On top of a laboratory dispenser's 48 mm head sits a cover that the palm presses with up to 20 N, and that comes off, with a screwdriver at a notch in the head's shoulder, whenever the piston is cleaned or the dose trimmed. Taking that shoulder as datum, the head's lip is 44.4 mm across and 5 mm high, with a barb 45.2 mm across at 2.9 to 3.3 mm that slopes back to the lip at 2.3 mm; parts inside reach 8.5 mm at 44 mm across, and 11.5 mm at 18 mm across. A separate disc, 27.5 mm across and 1 mm thick, lies flush in the cover's top, held by a 21.9 mm plug whose barb catches 1.6 mm below the disc; allow for steam at 121 °C and 20,000 a year.

The cover must go on by hand and come off with a blade, many times, so it snaps on and needs no thread. Four lugs, each 10° of arc, reach in to 44.5 mm and pass the barb with 0.35 mm of overlap a side. A full ring would have to stretch the whole skirt; between four lugs the skirt bends instead, given the room. When the lugs go out 0.35 mm, the skirt comes in about 0.3 mm midway between them, and the 45.4 mm bore that it has higher up would clear the barb by only 0.1 mm a side. So the lowest 3.5 mm of the bore opens to 46 mm between the lugs, which gives 0.4 mm a side and leaves a 1 mm wall. Each lug rises 0.45 mm over 1.9 mm on the way on, but falls over only 0.7 mm on the way off, so it holds harder than it closes. With the skirt free to bend I estimate 65 N on and 120 N off, to be tested.

The skirt stands on the head's shoulder, so the palm's push does not load the lugs. The ceiling is at 13.1 mm, 1.6 mm above the highest part inside.

The top is 2.4 mm thick. A recess 1 mm deep takes the disc, and its plug catches under the 1.4 mm ledge round a 22 mm hole.

Polypropylene stands the steam, and is supple enough for the shallow lugs to strip off the mould's core.

The model, in CadQuery:

```python
"""Top cap. Its lugs and the head's barb meet on ramps, and the skirt has room to bend between the lugs, so that a hand snaps it on and levers it off."""

import cadquery as cq

HEAD_D = 48
LIP_D = 44.4
BARB = 0.4
BARB_FROM = 2.3
BARB_RAMP = 0.6
CAP_H, CAP_SKIRT, CAP_WALL, CAP_TOP_D, DISC_D, DISC_T, PLUG_D = 15.5, 9.5, 2.4, 38, 27.5, 1, 22
CAP_LUGS, CAP_LUG_ARC = 4, 10
RELIEF_D, RELIEF_H = 46, 3.5  # the bore between the lugs, where the skirt bends in towards the barb


def half_section(*points):
    """Half the section of a round piece, from (radius, height)."""
    return cq.Workplane("XZ").polyline(points).close()


def rim(body, radius):
    """The round edge of that radius."""
    return body.edges("%CIRCLE").filter(lambda e: abs(e.radius() - radius) < 1e-3)


r, crest, groove, top = HEAD_D / 2, LIP_D / 2 + 0.05, LIP_D / 2 + BARB + 0.1, CAP_TOP_D / 2
lug_top = BARB_FROM + BARB_RAMP + 0.1
lug = (
    half_section((groove, 0), (r - 0.5, 0), (r - 0.5, RELIEF_H), (groove, RELIEF_H), (groove, lug_top), (crest, BARB_FROM), (crest, BARB_FROM - 0.4))
    .revolve(CAP_LUG_ARC, (0, 0, 0), (0, 1, 0))
    .rotate((0, 0, 0), (0, 0, 1), -CAP_LUG_ARC / 2)
)
cap = half_section(
    (RELIEF_D / 2, 0), (r, 0), (r - 0.1, CAP_SKIRT), (top, CAP_H), (DISC_D / 2 + 0.1, CAP_H), (DISC_D / 2 + 0.1, CAP_H - DISC_T),
    (PLUG_D / 2, CAP_H - DISC_T), (PLUG_D / 2, CAP_H - CAP_WALL), (top - 0.5, CAP_H - CAP_WALL), (groove - 0.2, CAP_SKIRT - 1),
    (groove, RELIEF_H), (RELIEF_D / 2, RELIEF_H),
).revolve(360, (0, 0, 0), (0, 1, 0))
cap = rim(cap, r - 0.1).fillet(2)
cap = rim(cap, top).fillet(4)
for i in range(CAP_LUGS):
    cap = cap.union(lug.rotate((0, 0, 0), (0, 0, 1), i * 360 / CAP_LUGS))

result = cap
```
